- Role: the sledge at each side of a mower's cutting head, which slides over ground and bumps and keeps the blades out of the soil.
- Datum: the skid's pivot axis; x to the rear, z up. The ground lies at z = -73.
- Rear: an M8 screw with a 16 washer is the pivot. Its head stands 10 outside a 4 mm side plate and must stay reachable from outside.
- Front: the runner meets the underside of a guard tube, 50 wide, at x = -511, z = 264. That underside rises to the rear at 27 degrees.
- The side plate lies along the runner's inner side and is joined to it.
- Load: the whole head, 1,130 N, on one skid.
- Stones, abrasion, wet grass.
- 400 a year.

The skid needs a broad smooth sole and a nose that climbs. One bent length of rectangular tube gives both without a joint on the ground: 50 × 30 × 2 mm S235, zinc-coated and laid with its 50 mm side down.

From the guard it leaves square to the tube, so the end is a plain straight cut. Three bends of 14, 36 and 26 degrees bring it to a shallow sole that rises again to the rear, so it also slides backward. The radius is 90 mm, three times the tube's depth in the plane of the bends. The lowest point stays 14 mm above the ground line.

Even if the side plate held the tube only at the nose and at the pivot, 1,130 N in the middle of the 316 mm between them would make 90 Nm, or 30 MPa.

A 20 mm hole through both walls lets the pivot screw's head lie inside the tube. With a 15 mm hole near the front end it also lets the zinc bath in and out.

CAD program (build123d, mm):

```python
"""Skid runner, in the mower's coordinates: x to the rear, z up from the ground. The brief's datum, the pivot's axis, lies at x = -184, z = 73."""

import math
from build123d import *

def polar(centre, radius, angle):
    return centre[0] + radius * math.cos(math.radians(angle)), centre[1] + radius * math.sin(math.radians(angle))


def slanted(origin, angle, way=1):
    """Gives (x, z) for a place measured along and across a line that leaves origin at that angle."""
    return lambda along, across=0: polar(polar(origin, along, angle), across, angle + 90 * way)


def xyz(point, y):
    return point[0], y, point[1]


GUARD_SLOPE = 27
guard_line = slanted((-722, 357), GUARD_SLOPE)  # the top of the front guard
SKID_W = 50
SKID_H = 30
SKID_BEND_R = 90
SKID_LEGS = [(160, GUARD_SLOPE - 90), (187, -49), (118, -13), (222, 13)]
SKID_PATH = [guard_line(SKID_H / 2, -SKID_H)]
for leg in SKID_LEGS:
    SKID_PATH.append(polar(SKID_PATH[-1], *leg))
SKID_PIVOT = polar(SKID_PATH[-1], -16, SKID_LEGS[-1][1])
SKID_VENT = polar(SKID_PATH[0], 30, SKID_LEGS[0][1])  # for the zinc bath


def rod(d, start, end, mode=Mode.ADD):
    """A cylinder from one point to another."""
    way = Vector(end) - Vector(start)
    with Locations(Plane(start, z_dir=way)):
        Cylinder(d / 2, way.length, align=(Align.CENTER, Align.CENTER, Align.MIN), mode=mode)


def tube_section(w, h, t, r=None):
    r = r or t + 1
    with BuildSketch() as section:
        RectangleRounded(w, h, r)
        RectangleRounded(w - 2 * t, h - 2 * t, r - t, mode=Mode.SUBTRACT)
    return section.sketch.face()


def bent_tube(points, radius, w, h, t):
    """Sweeps square tube along points in space, with bends of that radius; w lies in the plane of the bends."""
    with BuildLine() as path:
        FilletPolyline(*points, radius=radius)
    a, b, c = map(Vector, points[:3])
    way = (b - a).normalized()
    sweep(Plane(a, x_dir=way.cross(c - b).cross(way), z_dir=way) * tube_section(w, h, t), path=path.wire())


with BuildPart() as runner:
    bent_tube([xyz(p, 0) for p in SKID_PATH], SKID_BEND_R, SKID_H, SKID_W, 2)
    rod(15, xyz(SKID_VENT, -SKID_W / 2), xyz(SKID_VENT, SKID_W / 2), Mode.SUBTRACT)
    rod(20, xyz(SKID_PIVOT, -SKID_W / 2), xyz(SKID_PIVOT, SKID_W / 2), Mode.SUBTRACT)  # the pivot's screw lies inside

result = runner.part
```
